- Job: closes the back of a bench controller and carries its mains inlet, fan and sockets. 25 a year.
- Datum: the panel's middle, seen from behind; x right, y up, in mm.
- Opening: 426 x 129, IEC 60297 (84 HP, 3U). The seat lies 3 deep; nothing of the panel may stand proud of the frame. Four M2.5 threads at (±205, ±61.25).
- Mains inlet at (160, 5): body 27.6 x 47.6, two M3 screws 40 apart across.
- Fan, 60 square and 25 deep, inside at (-10, 10): M4 screws on a 50 square; fingers must be kept out.
- Two 15-pin D-sub sockets, mounted from outside, at (-90, 20) and (-150, 20): cut-out 28.8 x 11.4, M3 jack posts 33.3 apart.
- USB type B at (-173, -41.4): opening 14 x 13.
- Protective earth: M4 press-in stud at (115, -25), hole 4.
- Indoors, dry. Plugs are pushed in by hand.

Everything here is a hole in a flat plate, and the layout may change with a connector, so the panel is laser-cut from 5052 sheet with no bends. At 2.5 mm it sits 0.5 mm below the frame's face and is stiff enough for plugging. The outline is 425.6 x 128.5 mm, which leaves 0.2 mm at each side and 0.25 mm above and below.

The fan's grille is cut into the panel, which saves a separate guard: seven slots 4.5 mm high, 7.5 mm apart, with lengths that follow a 56 mm circle. The 3 mm bars between them keep fingers out.

A separate jack-post hole would leave only 16.65 - 1.55 - 14.4 = 0.7 mm of metal beside the D-sub cut-out. A 3.1 mm slot therefore joins both holes to the cut-out. Rectangular openings have 1.5 mm corners. The whole panel stays bare metal, since a coating would insulate the earth point and the screws' seats.

The part in build123d (millimetres):

```python
"""Rear panel."""

from math import sqrt
from build123d import *

CLEARANCE = {2: 2.4, 2.5: 2.9, 3: 3.4, 4: 4.5, 5: 5.5, 6: 6.6}


def corners(x, y):
    return [(-x, -y), (x, -y), (x, y), (-x, y)]


CASE_H = 133
CASE_FOOT = 12
CASE_MID = CASE_FOOT + CASE_H / 2
PANEL_W = 425.6
PANEL_H = 128.5
PANEL_T = 2.5
PANEL_SCREWS = corners(205, 61.25)
INLET_AT, INLET_CUT, INLET_PITCH = (160, 5), (28, 48), 40  # IEC 60320 C14
FAN_AT = (-10, 10)
FAN_PITCH = 50
DSUB_AT, DSUB_CUT, DSUB_PITCH, DSUB_HOLE = [(-90, 20), (-150, 20)], (28.8, 11.4), 33.3, 3.1  # IEC 60807: shell size A, 15 pins, mounted from outside
USB_CUT = (14, 13)  # USB type B
REAR_EARTH = (115, -25)
EARTH_HOLE = 4
STANDOFF_H = 18
BOARD_T = 1.6
BOARD_Z = CASE_FOOT + STANDOFF_H
DSP_AT = (125, 146)
DSP_PLUGS = {"logic": (-56, 42), "drive in": (-60, 12), "drive 1": (-60, -8), "drive 2": (-60, -28), "control 1": (2, -42), "control 2": (36, -42),
             "encoders": (9.3, 42), "stop": (-24, -42), "panel": (62, -11), "dump": (-46, -42), "cut-out": (-12, -33), "fan": (-42, 42), "usb": (48, 39)}
INLET_SCREWS = [(INLET_AT[0] + s * INLET_PITCH / 2, INLET_AT[1]) for s in (-1, 1)]
FAN_SCREWS = [(FAN_AT[0] + x, FAN_AT[1] + y) for x, y in corners(FAN_PITCH / 2, FAN_PITCH / 2)]
USB_AT = (-DSP_AT[0] - DSP_PLUGS["usb"][0], BOARD_Z + BOARD_T + 5.5 - CASE_MID)


def panel_blank():
    with BuildSketch(mode=Mode.PRIVATE) as blank:
        Rectangle(PANEL_W, PANEL_H)
        with Locations(*PANEL_SCREWS):
            Circle(CLEARANCE[2.5] / 2, mode=Mode.SUBTRACT)
    return blank.sketch


with BuildPart() as panel:
    extrude(panel_blank(), PANEL_T)
    with BuildSketch():
        for points, size in (([INLET_AT], INLET_CUT), (DSUB_AT, DSUB_CUT), ([USB_AT], USB_CUT)):
            with Locations(*points):
                RectangleRounded(*size, 1.5)
        with Locations(*DSUB_AT):  # the jack posts' holes open into the cut-out
            SlotCenterToCenter(DSUB_PITCH, DSUB_HOLE)
        for d, points in ((CLEARANCE[4], FAN_SCREWS), (CLEARANCE[3], INLET_SCREWS), (EARTH_HOLE, [REAR_EARTH])):
            with Locations(*points):
                Circle(d / 2)
        for row in range(-3, 4):  # fan grille
            with Locations((FAN_AT[0], FAN_AT[1] + 7.5 * row)):
                SlotOverall(round(2 * sqrt(28**2 - (7.5 * row) ** 2)), 4.5)
    extrude(amount=PANEL_T, mode=Mode.SUBTRACT)

result = panel.part
```
